A rear shelf on a hospital robot carries 10 kg, and this bracket takes the left half of it, 50 N acting 148 mm behind the centre of a 20 x 40 mm slotted post. It fixes to the post's outer face, which has M5 slots 10 mm before and behind the centre and 4.1 mm holes for 4 mm pins on the centre line, 8 and 60 mm below the shelf's rim. The shelf's floor rests on it 23 mm below the rim, a closing plate lies 43 mm below and takes M4 screws from underneath at 90 and 225 mm behind the centre, 14 mm inboard of the post's outer face, and two 12 mm cross bars with M5 end threads butt against it at 75 and 155 mm, 29 mm below the rim; ten a year are wanted, for rooms wiped daily. A cover stands between post and shelf, 52 to 55 mm behind the centre, and the arm passes through its window, 30 mm wide and 24 mm high; the shelf's floor begins behind it.

Only 20 mm of height is free inside the shelf, so the arm must be shallow and stiff. I bend it from 3 mm S355, zinc plated against damp cloths.

- **Root:** a web 38 mm wide and 70 mm high lies on the post, with four screws and two pins 52 mm apart in height. 7.4 N m over 52 mm is only 140 N.
- **Arm:** the web runs back 20 mm deep to 245 mm, its top edge under the shelf's floor. A 26 mm flange at the foot takes the closing plate's screws in press nuts.
- **Flange:** it points inboard, where the post stands, so it begins 8 mm behind the post. The web is cut back above the bend there, and stays deep until the flange has begun.
- **Strength:** the weakest place is the first cross bar's hole. 50 N x 73 mm on about 180 mm³ gives 20 MPa, which leaves room for someone leaning on the shelf.
- **Bend:** 5.7 mm inside radius.

CAD program (CadQuery, mm):

```python
"""Left shelf arm: the right one, mirrored. x = 0 is the robot's middle, 89 mm inboard of the post's centre; y runs rearward from the post's centre, and z up from the shelf's rim."""

import cadquery as cq

POST_X = 89
SHEET = 3
SPINE_W = 20
SPINE_D = 40
WALL = 3
TRAY_X = 197
TRAY_H = 47
TRAY_BOTTOM = 4
TRAY_SKIRT = TRAY_H - TRAY_BOTTOM
WELL = 20
ARM_Y = 245
ARM_FLANGE = 26
SHELF_SCREW_Z = (-60, -8)
SHELF_SCREW_Y = (90, 225)
ARM_EAR, ARM_CORNER, SHELF_FLANGE_Y, SHELF_HAUNCH = 9, 3, 28, (36, 50)  # the shelf arm's web stays deep until its flange has begun
ARM_X = POST_X + SPINE_W / 2
ARM_R = 5.7  # inside the bend of the arms' S355
BEARER = 12
BEARER_Y = (75, 155)
BEARER_Z = -WELL - WALL - BEARER / 2
SHELF_SCREW_X = ARM_X + SHEET - 17
CLEAR = {3: 3.4, 4: 4.5, 5: 5.5, 6: 6.6}
CLINCH = {3: (4.2, 6.3, 1.5), 4: (5.4, 7.9, 2), 5: (6.4, 8.7, 2)}
PIN_D = 4
BOTH = (-1, 1)

SHELF_SCREWS = [(SHELF_SCREW_X, y) for y in SHELF_SCREW_Y]
SPINE_PORTS = [(0, end * SPINE_D / 4) for end in BOTH]
ARM_LOW, ARM_TOP = -TRAY_SKIRT, -WELL - WALL


def arm_screws(screw_z, start):
    """The holes of a web that begins at that y: into the post's slots, and into the cross bars."""
    return [(y, z) for _, y in SPINE_PORTS for z in screw_z] + [(end * y, BEARER_Z) for y in BEARER_Y for end in BOTH if end * y > start]


def make_right_shelf_arm():
    """A web against the post's outer face, under the shelf's floor, and a flange on the closing plate. z runs from the rim."""
    half, low, top, relief = SPINE_D / 2 - 1, SHELF_SCREW_Z[0] - ARM_EAR, SHELF_SCREW_Z[1] + ARM_EAR, ARM_LOW + SHEET + ARM_R + 4
    outline = [(-half, low), (half, low), (half, relief), (SHELF_FLANGE_Y, relief), (SHELF_FLANGE_Y, ARM_LOW), (ARM_Y, ARM_LOW), (ARM_Y, ARM_TOP), (SHELF_HAUNCH[1], ARM_TOP), (SHELF_HAUNCH[0], top), (-half, top)]
    outer, middle = ARM_X + SHEET, (SHELF_FLANGE_Y + ARM_Y) / 2
    corner = [
        (outer - ARM_FLANGE, ARM_LOW),
        (outer, ARM_LOW),
        (outer, top),
        (ARM_X, top),
        (ARM_X, ARM_LOW + SHEET),
        (outer - ARM_FLANGE, ARM_LOW + SHEET),
    ]

    bracket = (
        cq.Workplane("XZ", origin=(0, SHELF_FLANGE_Y, 0))
        .polyline(corner)
        .close()
        .extrude(SHELF_FLANGE_Y - ARM_Y)
        .edges(cq.selectors.NearestToPointSelector((ARM_X, middle, ARM_LOW + SHEET)))
        .fillet(ARM_R)
        .edges(cq.selectors.NearestToPointSelector((outer, middle, ARM_LOW)))
        .fillet(ARM_R + SHEET)
    )
    post_end = cq.Workplane(origin=(ARM_X, -half, low)).box(SHEET, SHELF_FLANGE_Y + half, top - low, centered=False)
    web = (
        cq.Workplane("YZ")
        .polyline(outline)
        .close()
        .extrude(TRAY_X)
        .edges("|X")
        .filter(lambda e: e.Center().y < ARM_Y - 1 and abs(e.Center().z - ARM_LOW) > 1)
        .fillet(ARM_CORNER)
    )

    screws = cq.Workplane("YZ").pushPoints(arm_screws(SHELF_SCREW_Z, -half)).circle(CLEAR[5] / 2).extrude(TRAY_X)
    pins = cq.Workplane("YZ").pushPoints([(0, z) for z in SHELF_SCREW_Z]).circle(PIN_D / 2).extrude(TRAY_X)
    nuts = cq.Workplane(origin=(0, 0, ARM_LOW)).pushPoints(SHELF_SCREWS).circle(CLINCH[4][0] / 2).extrude(SHEET)
    return bracket.union(post_end).intersect(web).cut(screws).cut(pins).cut(nuts)


result = make_right_shelf_arm().mirror("YZ")
```
